Front casing of a sewing-machine clutch motor. Datum: seam with the motor bell, z outboard; angles from the lever.

- Bell: 176 bore, 184 outside. Clips press a 6 mm rim; the cover must turn when they are slack.
- Sleeve, 43.94 diameter, z 32 to 87, on 10 mm end lands, slides 1 to 3 mm. A 9.4 mm stud enters it at 0°, z 68.
- Lever: 26.7 wide, on a 10 mm pin at radius 53.5, z 69.5.
- Spring rod: 5.3 mm hook at radius 76, z 38.
- Brake, radius 54: M10 bolt at 56°; shoe stem 7.94 × 12 at 85°, entering from z 27.5, lockable.
- Belt guard: two M5 screws, 42 out, 18.6 either side, z 82.5.
- Inside: spinning parts to 140 diameter; warm air must escape.
- Loads: 300 N belt pull toward 180° at z 105.5; 840 N on the pin, outboard.
- Greasing from outside.
- 30,000 yearly.

So many bosses on one shell call for die casting, and 30,000 a year pays for the die. I use A380 aluminium with 4 mm walls, stepped down toward the pulley and drafted along the shaft, then powder coat it.

The 175.9 mm spigot and the 44 mm hub bore are turned from the same side, so the sleeve lines up with the motor. The belt puts 464 N on the hub's outer end. Over 9 mm of sleeve land that is 464 / (44 × 9) = 1.2 MPa. The stud's slot is cut on the lever side, away from that load, and stops before the inner land, where the load reverses.

Two ears 10.2 mm thick and 27 mm apart hold the lever pin in one reamed bore. The pin's load runs along them into the shell. Separate bosses take the brake bolt, the shoe's stem with an M4 locking screw, and an M6 grease nipple. Vents open through both steps of the front.

The model, in FreeCAD:

```python
"""Clutch cover.

The origin is on the shaft at the seam. Here z runs inboard, toward the motor, so the brief's z values are negative.
x points to the lever, and angles run from it clockwise as seen from the pulley.
"""

from math import asin, cos, degrees, radians, sin, sqrt, tan
import FreeCAD as App
import Part
from FreeCAD import Vector

STOCK = 0.6  # on the machined faces of die castings
PITCH = {2.5: 0.45, 4: 0.7, 5: 0.8, 6: 1, 8: 1.25, 10: 1.5, 12: 1.75}
PIN_D = 10
BELL_R = 92
BELL_BORE = 88
FLY_AT = -6
STROKE = 1
CORK_T = 3
DISC_T = 1.5
SLEEVE_R = 22
NIPPLE_ANGLE = 270
NIPPLE_AT = -58
NIPPLE_R = 29.5
PLATE_FACE = FLY_AT - STROKE - CORK_T - DISC_T
PLATE_T = 5
SHOE_R = 54
SHOE_T = 6
PAD_T = 5
STEM_D = 8
STEM_L = 12
SHOE_AT = PLATE_FACE - PLATE_T - PAD_T - SHOE_T
FLANGE_T, STEP_R, STEP_AT, DOME_R, DOME_AT, WALL, HUB_R, HUB_AT, HUB_END = 6, 87.5, -24.5, 67.5, -44.5, 4, 28, -82.5, -33
HUB_NOSE = HUB_AT - 3.5  # carries the sleeve close to the belt
EAR_X, EAR_GAP, EAR_T, EAR_SCREW = (36, 63), 27, 10.2, (42, 18.6)
BRAKE_ANGLE, BRAKE_AT, LOCK_ANGLE, LOCK_AT = 56, -54, 85, -31.5
PIVOT_R = 53.5
PIVOT_AT = -69.5
BALL_X = 1.5
HOOK_R = 76
HOOK_AT = -38

ORIGIN, X, Z = Vector(0, 0, 0), Vector(1, 0, 0), Vector(0, 0, 1)


def polar(r, angle, z=0):
    return Vector(r * cos(radians(angle)), r * sin(radians(angle)), z)


def slope(angle):
    return tan(radians(angle))


def line(a, b):
    return Part.LineSegment(a, b).toShape()


def arc(a, b, c):
    return Part.Arc(a, b, c).toShape()


def outline(corners):
    """A wire through corners (x, y), or (x, y, radius) where they are round."""
    points = [Vector(c[0], c[1], 0) for c in corners]
    stops = []
    for i, corner in enumerate(corners):
        p = points[i]
        if len(corner) < 3:
            stops.append((p,))
            continue
        radius = corner[2]
        a = (points[i - 1] - p).normalize()
        b = (points[(i + 1) % len(points)] - p).normalize()
        half = a.getAngle(b) / 2
        middle = p + (a + b).normalize() * (radius / sin(half) - radius)
        stops.append((p + a * (radius / tan(half)), middle, p + b * (radius / tan(half))))
    edges = []
    for i, stop in enumerate(stops):
        edges.append(line(stops[i - 1][-1], stop[0]))
        if len(stop) == 3:
            edges.append(arc(*stop))
    return Part.Wire(edges)


def upright(corners):
    """A face in the XZ plane through corners (x, z)."""
    return Part.Face(outline(corners)).rotated(ORIGIN, X, 90)


def spin(corners):
    """Revolves corners (r, z) about z."""
    return upright(corners).revolve(ORIGIN, Z, 360)


def rounded(x, y, width, height, radius, inset):
    """A rectangle centred on (x, y), with round corners unless radius is 0."""
    w, h = width / 2 - inset, height / 2 - inset
    corner = (radius - inset,) if radius else ()
    return outline([(x + i * w, y + j * h, *corner) for i, j in ((-1, -1), (1, -1), (1, 1), (-1, 1))])


def tapered(section, z, height, taper):
    """Runs from z over height, while section(inset) narrows by the taper angle."""
    start = section(0).translated(Vector(0, 0, z))
    end = section(abs(height) * slope(taper)).translated(Vector(0, 0, z + height))
    return Part.makeLoft([start, end], True, True)


def cone(r1, r2, height, at):
    """A cone that stands on the point at."""
    return Part.makeCone(r1, r2, height, at)


def round_end(body, z, radius):
    """Fillets the edges that lie at height z."""
    edges = [e for e in body.Edges if all(abs(v.Z - z) < 1e-5 for v in e.Vertexes)]
    return body.makeFillet(radius, edges)


def turned(body, angle):
    return body.rotated(ORIGIN, Z, angle)


def placed(body, at, along):
    body.Placement = App.Placement(Vector(*at), App.Rotation(Z, Vector(*along)))
    return body


def hole(at, along, d, depth):
    return placed(spin([(0, -1), (d / 2, -1), (d / 2, depth), (0, depth + 0.3 * d)]), at, along)


def tapped(at, along, tap, tap_depth):
    d, depth = round(tap - PITCH[tap], 1), round(tap_depth + 2.5 * PITCH[tap], 1)
    corners = [(0, -1), (tap / 2, -1), (tap / 2, tap_depth), (d / 2, tap_depth), (d / 2, depth), (0, depth + 0.3 * d)]
    return placed(spin(corners), at, along)


STEM_FACE, HUB_SLOT_END = SHOE_AT - 1, PIVOT_AT + BALL_X + 9
COVER_SPIGOT = [(BELL_BORE - 0.55, 4), (BELL_BORE - 0.05, 3.5), (BELL_BORE - 0.05, 0), (BELL_R + 2, 0)]
COVER_BORE = [(SLEEVE_R + 0.8, HUB_END), (SLEEVE_R, HUB_END - 0.8), (SLEEVE_R, HUB_NOSE - 1)]
NIPPLE_INWARD = polar(-sin(radians(91)), NIPPLE_ANGLE, -cos(radians(91)))
COVER_HOLES = [hole((PIVOT_R, EAR_GAP / 2 + EAR_T, PIVOT_AT), (0, -1, 0), PIN_D, EAR_GAP + 2 * EAR_T + 3),
               *[tapped((EAR_SCREW[0], side * EAR_SCREW[1], HUB_AT), (0, 0, 1), 5, 10) for side in (-1, 1)],
               hole((HOOK_R, -16, HOOK_AT), (0, 1, 0), 5.6, 11),
               tapped(polar(SHOE_R, BRAKE_ANGLE, BRAKE_AT), (0, 0, 1), 10, 21),
               tapped(polar(NIPPLE_R, NIPPLE_ANGLE, NIPPLE_AT), NIPPLE_INWARD, 6, 9.5),
               hole(polar(SHOE_R, LOCK_ANGLE, STEM_FACE), (0, 0, -1), STEM_D, STEM_L),
               tapped(polar(73, LOCK_ANGLE, LOCK_AT), polar(-1, LOCK_ANGLE), 4, 17)]


def vent(inner, outer, span, inset):
    corners = []
    for r, side, inward in ((inner + 2.5, -1, 180), (outer - 2.5, -1, 0), (outer - 2.5, 1, 0), (inner + 2.5, 1, 180)):
        turn = span / 2 - degrees(asin(2.5 / r))
        first, last = turn + inward, span / 2 + 90
        corners.append([polar(r, side * turn) + polar(2.5 - inset, side * angle)
                        for angle in (first, (first + last) / 2, last)])
    a, b, c, d = corners
    return Part.Wire([
        arc(*a),
        line(a[2], b[2]),
        arc(*b[::-1]),
        arc(b[0], polar(outer - inset, 0), c[0]),
        arc(*c),
        line(c[2], d[2]),
        arc(*d[::-1]),
        arc(d[0], polar(inner + inset, 0), a[0]),
    ])


def slot(x, y, length, d, inset):
    """A slot along x, centred on (x, y)."""
    half, r = (length - d) / 2, d / 2 - inset
    a, b = Vector(x - half, y - r, 0), Vector(x + half, y - r, 0)
    c, d = Vector(x + half, y + r, 0), Vector(x - half, y + r, 0)
    return Part.Wire([
        line(a, b),
        arc(b, Vector(x + half + r, y, 0), c),
        line(c, d),
        arc(d, Vector(x - half - r, y, 0), a),
    ])


def ear_cores():
    return [tapered(lambda inset: slot(49, side * EAR_SCREW[1], 21, 4.8, inset), DOME_AT + WALL, -16, 2)
            for side in (-1, 1)]


def hub_slot():
    face = upright([(-7.5, HUB_NOSE - 1), (7.5, HUB_NOSE - 1), (6, HUB_SLOT_END, 4), (-6, HUB_SLOT_END, 4)])
    return turned(face, 90).translated(Vector(SLEEVE_R - 4, 0, 0)).extrude(Vector(12, 0, 0))


def stem_boss():
    """A round boss with a neck to the dome's wall; its foot is sunk in the dome."""
    foot = DOME_AT + WALL - 0.5
    height = STEM_FACE - foot
    low, high = [(z - DOME_AT - 3) * slope(2.5) for z in (foot, STEM_FACE)]
    neck = SHOE_R + sqrt(7.5**2 - 3.75**2)

    barrel = Part.makeCone(7.5 - low, 7.5 - high, height, Vector(SHOE_R, 0, foot), Z, 300)
    barrel = barrel.rotated(Vector(SHOE_R, 0, 0), Z, 30)

    # the corners between barrel and neck are round
    a, b, c = Vector(SHOE_R, 0, foot), Vector(neck, -3.75, foot), Vector(neck, 3.75, foot)
    throat = Part.Face(Part.makePolygon([a, b, c, a])).extrude(Vector(0, 0, height))
    for corner in (b, c):
        throat = throat.cut(cone(low, high, height, corner))

    section = [Vector(neck, -3.75 + low, foot), Vector(neck, 3.75 - low, foot),
               Vector(neck, 3.75 - high, STEM_FACE), Vector(neck, -3.75 + high, STEM_FACE)]
    web = Part.Face(Part.makePolygon([*section, section[0]])).extrude(Vector(DOME_R - 1 - neck, 0, 0))
    return barrel.multiFuse([throat, web]).removeSplitter()


def cover_casting():
    room = [(0, 4), (83.6, 4), (82.2, STEP_AT + WALL, 1), (65.4, STEP_AT + WALL, 1), (64.4, DOME_AT + WALL, 1), (27.4, DOME_AT + WALL, 2), (26.8, HUB_END, 1),
            (SLEEVE_R - 0.4, HUB_END), (SLEEVE_R - 1.6, HUB_NOSE), (0, HUB_NOSE)]
    cover = spin([(0, HUB_NOSE), (HUB_R - 1, HUB_NOSE, 1), (HUB_R, DOME_AT, 2), (DOME_R, DOME_AT, 3), (DOME_R + 2, STEP_AT, 2.5), (STEP_R - 2, STEP_AT, 2), (STEP_R, -FLANGE_T, 0.8),
                  (BELL_R - 0.3, -FLANGE_T, 1), (BELL_R, STOCK), (BELL_BORE + 0.7, STOCK), (BELL_BORE + 0.5, 4), (0, 4)])
    ears = [
        tapered(
            lambda inset: rounded(sum(EAR_X) / 2, side * (EAR_GAP + EAR_T) / 2, EAR_X[1] - EAR_X[0], EAR_T, 1.8, inset),
            DOME_AT + WALL, HUB_AT - DOME_AT - WALL, 0.8)
        for side in (-1, 1)
    ]
    ribs = [
        tapered(lambda inset: rounded(27, side * EAR_SCREW[1], 24, 6, 0, inset), DOME_AT + WALL, -21, 1.5)
        for side in (-1, 1)
    ]
    hook_lug = tapered(lambda inset: rounded(72.5, -11, 23.5, 9, 1.8, inset), STEP_AT + 2, DOME_AT - STEP_AT - 2, 1.5)
    hook_lug = round_end(hook_lug, DOME_AT, 1)
    brake_boss = cone(10.5, 11.4, DOME_AT + 2 - BRAKE_AT, polar(SHOE_R, BRAKE_ANGLE, BRAKE_AT))
    brake_boss = round_end(brake_boss, BRAKE_AT, 1.5)
    lock_boss = round_end(cone(6, 7, 14, polar(66, LOCK_ANGLE, LOCK_AT - 5)), LOCK_AT - 5, 1.5)
    # pad for the grease nipple
    pad_r = NIPPLE_R + (DOME_AT + 1 - NIPPLE_AT) * slope(1)
    pad = tapered(lambda inset: rounded(pad_r - 3.5, 0, 7, 13, 1.5, inset), DOME_AT + 1, NIPPLE_AT - 7 - DOME_AT, 1)
    for part in [*ears, *ribs, hook_lug, brake_boss, lock_boss, turned(pad, NIPPLE_ANGLE)]:
        cover = cover.fuse(part)
    cover = cover.removeSplitter().cut(spin(room))

    # bosses inside for the brake bolt and the shoe's stem, and the slot for the ball stud
    cover = cover.fuse(cone(8.8, 8.3, 6, polar(SHOE_R, BRAKE_ANGLE, DOME_AT + 2)))
    cover = cover.fuse(turned(stem_boss(), LOCK_ANGLE)).removeSplitter()
    for core in [*ear_cores(), hub_slot()]:
        cover = cover.cut(core)

    dome_vent = tapered(lambda inset: vent(54.5, 63, 30, inset), DOME_AT + WALL, -WALL, 4)
    for i in range(4):
        cover = cover.cut(turned(dome_vent, 113 + 60 * i))
    step_vent = tapered(lambda inset: vent(72.5, 81, 30, inset), STEP_AT + WALL, -WALL, 4)
    for i in range(5):
        cover = cover.cut(turned(step_vent, 32 + 72 * i))
    return cover


cover = (
    cover_casting()
    .cut(spin([*COVER_SPIGOT, (BELL_R + 2, 4)]))
    .cut(spin([(0, HUB_END), *COVER_BORE, (0, HUB_NOSE - 1)]))
)
for tool in COVER_HOLES:
    cover = cover.cut(tool)

result = cover.removeSplitter()
Part.show(result)
```
